- A thin finger throws a toggle switch; this piece gives its tip a broad face to push with.
- Finger tip: a flat seat 5.4 long and 3 thick, with a tenon at its centre, 1.8 along the seat, 3 across it and 3 high.
- Datum: tenon's centre on the seat.
- Toggle ball: 2.3 across, touches the face about 1 outward along the seat, and may lie 1.5 to either side of the finger's middle plane.
- Push: about 3.5 N, some thousands of times. Earlier in each stroke the piece's outer end lifts a light flap, with up to 9 N if a hand holds the flap down.
- A lid's edge slides over the finger's outer side, which meets the seat 2.7 outward. Anything that sticks out past it would catch.
- Indoors, in view of visitors. 1,000 a year.

The ball can miss a 3 mm finger when it lies 1.5 off centre, so the pad is 7 wide across the finger and leaves 2 mm beyond the worst contact point. Along the seat it is only 4.6 long. It then ends 2.3 from the centre, inside the 2.7 where the lid's edge slides.

I laser-cut it from 3 mm acrylic, so the tenon comes flush with the pushing face. The slot is 3.4 x 2.2, which gives the tenon 0.2 on every side and leaves walls of 1.8 and 1.2.

Epoxy fills that play and holds the pad. A solvent cement could craze the laser-cut edges. The 3.5 N push presses the pad onto its seat, and the tenon takes the flap's load, so the glue carries little.

The part in CadQuery (millimetres):

```python
"""Tip pad."""

import cadquery as cq

T = 3  # acrylic sheet
PLAY = 0.2  # on each side of the tenon
SLOT_W = T + 2 * PLAY
PAD_W, PAD_H = 7, 4.6  # across the finger and along the seat; the pad stays inside the finger's outer side, so that the lid's edge can't catch behind it
TENON = 1.8

result = (
    cq.Workplane("XY")
    .rect(PAD_W, PAD_H)
    .rect(SLOT_W, TENON + 2 * PLAY)
    .extrude(T)
)
```
